- The frame stands on a loader's floor, closes the left side and rear corner of an equipment bay, and carries a removable sheet panel.
- Datum: where its front edge meets the floor; x to the rear, z up.
- The front edge leans forward by 30°. The top lies at z = 407.
- At x = 355 the outer face turns inward by 45°. It meets a rear frame 113 mm further on.
- M8 panel screws at (-209, 394), (68, 394), (338, 394), (338, 210), (338, 25), (175, 25), (11, 25) and (-99, 210), and at 98 mm along the corner face at z = 25, 210 and 394.
- A tray behind the panel must pass through, from x = -65 to 321 and z = 204 to 368.
- The panel comes off often, and nobody can reach behind for nuts.
- 40 a year.

Threads in the frame itself do away with nuts, so the sheet is 8 mm thick: one screw diameter of thread for M8. Mild steel S235 bends and welds easily at that thickness.

One sheet makes both the side and the corner. It is laser-cut and bent once, by 45°, with an inner radius of 8 mm. Two sheets would need another long tight weld at the corner.

A single window opens the side. It runs from z = 47 to 374 and ends at x = 325, which leaves 4 mm behind the tray and 6 mm above it. Its front edge runs parallel to the leaning edge, 45 mm behind it measured level, so the front post keeps one width and has room for the screw halfway up.

The rear post stays flat up to the bend, and its three screws sit there. The corner face has no window and takes the last three.

A press brake's die for this sheet opens 50 to 64 mm, so it bears 25 to 32 mm from the bend's middle. The rear post's holes lie only 15 mm from there and the window's edge 28 mm. The die presses with some 90 kN over the window's height, which small tabs wouldn't hold. So the laser cuts the window's corners and other three edges, and leaves its rear edge whole. After bending, that edge is cut with a plasma torch along a guide, and those three holes are drilled and tapped.

CAD program (build123d, mm):

```python
"""Left side frame, in the loader's coordinates: the brief's datum lies at x = 202.9, z = 158, and the frame's outer face at y = -495."""

import math
from build123d import *

FLOOR_Z = 150
FLOOR_T = 8
FLOOR_TOP = FLOOR_Z + FLOOR_T
HALF_W = 500
PANEL_T = 3
LID_Z = 567
HOUSING_FRONT, HOUSING_REAR, CORNER, SLANT = -35, 645, 85, 30
LID_GAP = 2
TOP_T = 6
RAIL_T = 8
RAIL_INSET = PANEL_T + LID_GAP
TOP_Z = LID_Z - LID_GAP - TOP_T
SCREW_ROWS = (552, 368, 183)
CORNER_SCREW = 100  # along the panel's outer corner face, which is 98 along the frame's


def polar(at, length, angle):
    return (at[0] + length * math.cos(math.radians(angle)), at[1] + length * math.sin(math.radians(angle)))


def heading(a, b):
    return math.degrees(math.atan2(b[1] - a[1], b[0] - a[0]))


def slant_x(z):
    """The housing's slanted front edge at a height."""
    return HOUSING_FRONT + (LID_Z + PANEL_T - z) * math.tan(math.radians(SLANT))


def tangents(discs):
    """Start, end and heading of the straight from each disc (x, y, r) to the next, anticlockwise."""
    runs = []
    for a, b in zip(discs, discs[1:] + discs[:1]):
        way = heading(a, b) + math.degrees(math.asin((a[2] - b[2]) / math.dist(a[:2], b[:2])))
        runs.append((polar(a, a[2], way - 90), polar(b, b[2], way - 90), way))
    return runs


def wrapped(*discs):
    """The outline drawn taut round discs (x, y, r), anticlockwise: a negative r is a hollow, none a corner."""
    discs = [(*disc, 0)[:3] for disc in discs]
    runs, edges = tangents(discs), []
    for disc, (_, arrives, way_in), (leaves, end, way_out) in zip(discs, runs[-1:] + runs, runs):
        if disc[2]:
            sweep = (way_out - way_in) % 360 if disc[2] > 0 else -((way_in - way_out) % 360)
            edges.append(Edge.make_three_point_arc(arrives, polar(disc, disc[2], way_in + sweep / 2 - 90), leaves))
        edges.append(Edge.make_line(leaves, end))
    return Face(Wire(edges))


def bend_angle(before, at, after):
    return (heading(at, after) - heading(before, at) + 180) % 360 - 180


def outline(*points):
    """A polygon (x, y) whose corners with a third number are rounded to that radius."""
    if sum(a[0] * b[1] - a[1] * b[0] for a, b in zip(points, points[1:] + points[:1])) < 0:
        points = points[::-1]
    discs = []
    for before, at, after in zip(points[-1:] + points, points, points[1:] + points[:1]):
        turn = bend_angle(before, at, after)
        radius = math.copysign((*at, 0)[2], turn)
        discs.append((*polar(at, radius / math.cos(math.radians(turn / 2)), heading(before, at) + turn / 2 + 90), radius))
    return wrapped(*discs)


def folded(points, thickness, radius):
    """The section of a sheet that lies to the left of a line of points, with bends of that inner radius."""
    right, left = [points[0]], [polar(points[0], thickness, heading(*points[:2]) + 90)]
    for before, at, after in zip(points, points[1:], points[2:]):
        turn = bend_angle(before, at, after)
        right.append((*at, radius + thickness * (turn > 0)))
        left.append((*polar(at, thickness / math.cos(math.radians(turn / 2)), heading(before, at) + turn / 2 + 90), radius + thickness * (turn < 0)))
    return outline(*right, points[-1], polar(points[-1], thickness, heading(*points[-2:]) + 90), *left[::-1])


def outward(side, at, y, turn=0):
    """For a piece whose z points out of that side of the machine."""
    return Location((at[0], side * y, at[1]), (-90 * side, 0, 0)) * Rot(0, 0, -side * turn)


CORNER_START = (HOUSING_REAR - CORNER, -HALF_W)
SIDE_SCREWS = [(-6, SCREW_ROWS[0]), (271, SCREW_ROWS[0]), *[(541, z) for z in SCREW_ROWS], (378, SCREW_ROWS[2]), (214, SCREW_ROWS[2]), (104, SCREW_ROWS[1])]


def on_corner(side, along, z):
    """For a piece whose z points out of a rear corner face, with its y up."""
    x, y = polar(CORNER_START, along, 45)
    return Plane((x, -side * y, z), x_dir=(-side, 1, 0), z_dir=(1, side, 0)).location


def corner_screws(side):
    return [on_corner(side, CORNER_SCREW, z) for z in SCREW_ROWS]


def housing_corner(inset):
    """The two corners of the right rear chamfer in plan, that far inside the panels' outer faces."""
    cut = inset * math.tan(math.radians(22.5))
    return (HOUSING_REAR - CORNER - cut, HALF_W - inset), (HOUSING_REAR - inset, HALF_W - CORNER - cut)


def side_sheet(inset, thickness, bottom, top, corner_length):
    """A sheet that runs along the left side and round its rear corner, with the slanted front edge."""
    bend = housing_corner(inset)[0]
    bend = (bend[0], -bend[1])
    with BuildPart() as sheet:
        extrude(Pos(0, 0, bottom) * folded([(HOUSING_FRONT - 10, bend[1]), bend, polar(bend, corner_length, 45)], thickness, thickness), top - bottom)
        extrude(Plane.XZ * outline((slant_x(0), 0), (slant_x(600), 600), (-100, 600), (-100, 0)), HALF_W + 1, both=True, mode=Mode.SUBTRACT)
    return sheet.part


RAIL_CORNER = housing_corner(RAIL_INSET + RAIL_T)  # side and rear frames meet at their inner edges, and the vee between them is welded tight
RAIL_CORNER_L = math.dist(*RAIL_CORNER) + RAIL_T * math.tan(math.radians(22.5))
RAIL_TOP, SILL_Z, LINTEL_Z, JAMB_X = TOP_Z + TOP_T, 205, 532, 528


def side_window():
    return outline((slant_x(SILL_Z) + 45, SILL_Z, 15), (JAMB_X, SILL_Z, 5), (JAMB_X, LINTEL_Z, 5), (slant_x(LINTEL_Z) + 45, LINTEL_Z, 15))


with BuildPart() as frame:
    add(side_sheet(RAIL_INSET, RAIL_T, FLOOR_TOP, RAIL_TOP, RAIL_CORNER_L))
    extrude(Plane.XZ * side_window(), HALF_W, mode=Mode.SUBTRACT)
    with Locations(*[outward(-1, at, HALF_W) for at in SIDE_SCREWS], *corner_screws(-1)):
        Hole(8 / 2, RAIL_INSET + RAIL_T + 2)

result = frame.part
```
